A robotic mower raises and lowers its cutter motor by 60 mm. This part holds the motor and slides on two fixed rods. Datum: motor axis, and the motor's lower face at z = 0, z up; mm.

- Motor: sealed, 70 diameter, 62 long, pilot 22 x 2, four M4 on a 50 circle. It gives off about 50 W through its lower face.
- A cooling plate, held by the same screws, lies at z -8.5.
- A bellows flange, inside diameter 60, seals under a ledge at z -3.5.
- The part passes a fixed ring of 81 bore.
- Rods: 10 diameter at (27, ±47). Flanged plain bushes, 12 outside, must fit between z 94.5 and z 140.5.
- Lead-screw nut at (53, 0): 10.2 body, flange under z 95.5, screws at y ±8.
- A 6 x 3 magnet at (10.5, -47) marks the lowest position.
- Side load: 107 N at z -60.
- Damp below, dry inside. 10,000 a year.

The motor hangs low while its rods stand high inside the hull, so the part is a deep cup with a guide plate at its rim. It has to carry heat and hold two bores parallel, which points to a die casting in A380.

The cup's wall is 3 mm at the floor and 2.3 mm at the rim. At most 78.8 mm across, it passes the 81 mm ring. A ring-shaped foot of about 1,380 mm² leads the heat down to the plate; over 8.5 mm, 50 W costs only about 3 K. An O-ring in the floor's groove keeps water that comes up past the pilot and the screws out of the dry hull. The motor's lower face and shaft stay on the damp side, and rely on the motor's own seal.

On the 4 mm plate stand two tubes with 12 mm seats, 44 mm long and reamed together in a jig. With a bush at each end, the bushes' middles are 36 mm apart. The side load acts 195 mm below the upper pair, so the lower pair takes 107 × 195 / 36 = 580 N, or 290 N a bush. Gussets tie the tubes to the plate by the nut, which slides into an open slot.

The model, in CadQuery:

```python
"""Carriage.

Here z = 0 lies 52.5 below the motor's lower face, which is at CUP_FLOOR. Only GUIDE_Z counts from the lawn, CUT_HIGH lower.
"""

import math
import cadquery as cq


def sin(angle):
    return math.sin(math.radians(angle))


def cos(angle):
    return math.cos(math.radians(angle))


def tan(angle):
    return math.tan(math.radians(angle))


def polar(radius, count, start=0):
    return [(radius * cos(start + 360 * k / count), radius * sin(start + 360 * k / count)) for k in range(count)]


def both(half):
    """The whole outline from its right half."""
    return [(x, -y, r) for x, y, r in half if y] + half[::-1]


def twice(spots):
    """Each spot on the right and its twin on the left."""
    return [(x, side * y) for x, y in spots for side in (1, -1)]


def oblong(x0, x1, y0, y1, r=0):
    return [(x0, y0, r), (x1, y0, r), (x1, y1, r), (x0, y1, r)]


DRAFT = 1  # degrees, on walls
RIB_DRAFT = 0.6  # degrees, on ribs, bosses and bores
GLUE_GAP = 0.15
CUT_HIGH = 90
SHROUD_TOP = 47
SHROUD_WALL = 3
MOTOR = (70, 62, 50, 22)  # diameter, length, bolt circle, pilot
MOTOR_SCREWS = polar(MOTOR[2] / 2, 4, 45)
BOOT_LIP = 2
CUP_FLOOR, CUP_R, CUP_TOP, CUP_FOOT = 52.5, 39, 152, 30
COOLER_T = 3
COOLER_HOLE = 39
COOLER_Z = SHROUD_TOP - SHROUD_WALL - COOLER_T
MOTOR_GLAND = (28.3, 30.4, 1.1)  # radii and depth of the groove for the O-ring 57 x 1.5 under the motor
GUIDE_D = 10
GUIDES = twice([(27, 47)])
LEAD_X = 53
GUIDE_Z = (172, 287)
GUIDE_SOCKET = 5
PLATE_T = 4
BUSH_TOP = GUIDE_Z[1] - GUIDE_SOCKET - CUT_HIGH
NUT_SCREWS = twice([(LEAD_X, 8)])
HOME_MAGNET = (10.5, -47, CUP_TOP - 1.5)
CENTRE = [(0, 0)]


def prism(outline, z0, z1, draft=DRAFT):
    """Stands on z0 and narrows toward z1."""
    face = cq.Face.makeFromWires(cq.Wire.makePolygon([cq.Vector(x, y, z0) for x, y, _ in outline], close=True))
    for x, y, r in outline:
        if r:
            corner = min(face.Vertices(), key=lambda v: math.hypot(v.X - x, v.Y - y))
            face = face.fillet2D(r, [corner])
    return cq.Workplane(obj=cq.Solid.extrudeLinear(face, cq.Vector(0, 0, z1 - z0), draft))


def pins(spots, d, tip, root, draft=RIB_DRAFT):
    """Bosses or core pins, d across at the tip and wider at the root."""
    high = abs(root - tip)
    cone = cq.Solid.makeCone(d / 2, d / 2 + high * tan(draft), high, cq.Vector(0, 0, 0), cq.Vector(0, 0, root - tip))
    return cq.Workplane("XY", origin=(0, 0, tip)).pushPoints(spots).eachpoint(lambda spot: cone.moved(spot), True)


def carriage_casting():
    """The motor's face lies on the cup's floor, whose foot leads its heat down to the cooling plate."""
    low, ear, foot, (guide_x, guide_y) = SHROUD_TOP + BOOT_LIP, CUP_TOP - PLATE_T, COOLER_Z + COOLER_T, GUIDES[0]
    plate = both([(0, 30, 0), (8, guide_y + 10.5, 6), (guide_x + 11, guide_y + 10.5, 8), (LEAD_X + 9, 13, 6)])
    gusset_plane = cq.Plane(
        origin=(guide_x, guide_y, 0),
        xDir=(LEAD_X - guide_x, 9 - guide_y, 0),
        normal=(9 - guide_y, guide_x - LEAD_X, 0),
    )
    gussets = (
        cq.Workplane(gusset_plane)
        .moveTo(5, CUP_TOP - 1)
        .wedge(37, 14, 3.4, 1, 0.7, 7, 2.7, centered=(False, False, True))
        .mirror("XZ", union=True)
    )

    cup = pins(CENTRE, 2 * CUP_R - 1.4, low, CUP_TOP).union(pins(CENTRE, 2 * CUP_FOOT - 0.6, foot, low + 1, 3))

    # the plate, and a flat for the gate
    cup = cup.union(prism(plate, CUP_TOP, ear, 3)).union(
        cq.Workplane("XY", origin=(guide_x - 13, guide_y + 9, CUP_TOP - 2.5)).box(18, 1.7, 2.5, centered=False)
    )

    cup = (
        cup.union(pins(GUIDES, 16.6, BUSH_TOP, CUP_TOP - 1, 0.8))
        .union(pins([(x, y * 1.1) for x, y in NUT_SCREWS], 7, CUP_TOP + 5, CUP_TOP - 1, 3))
        .union(gussets)
        .cut(pins(CENTRE, MOTOR[0] + 0.6, CUP_FLOOR, CUP_TOP + 1, DRAFT))
        .cut(pins(CENTRE, COOLER_HOLE + 1, low, foot - 1, 5))
    )

    # the lead screw's nut slides in here
    cup = cup.cut(prism(oblong(LEAD_X - 5.2, LEAD_X + 20, -5.2, 5.2, 5), ear - 0.1, CUP_TOP + 6, -2))

    gland = (
        cq.Workplane("XY", origin=(0, 0, CUP_FLOOR - MOTOR_GLAND[2]))
        .circle(MOTOR_GLAND[1])
        .circle(MOTOR_GLAND[0])
        .extrude(MOTOR_GLAND[2] + 1)
    )
    return (
        cup.cut(pins(NUT_SCREWS, 2.3, CUP_TOP + 3, ear - 0.1, 1.5))
        .cut(pins(CENTRE, MOTOR[3] + 0.1, CUP_FLOOR + 0.1, low - 1, 3))
        .cut(pins(MOTOR_SCREWS, 4.5, CUP_FLOOR + 0.1, foot - 1, 2))
        .cut(gland)
        .cut(pins([HOME_MAGNET[:2]], 6 + GLUE_GAP, HOME_MAGNET[2], CUP_TOP + 1, 3))
    )


result = (
    carriage_casting()
    .copyWorkplane(cq.Workplane("XY", origin=(0, 0, BUSH_TOP)))
    .pushPoints(GUIDES)
    .hole(GUIDE_D + 2)
)
```
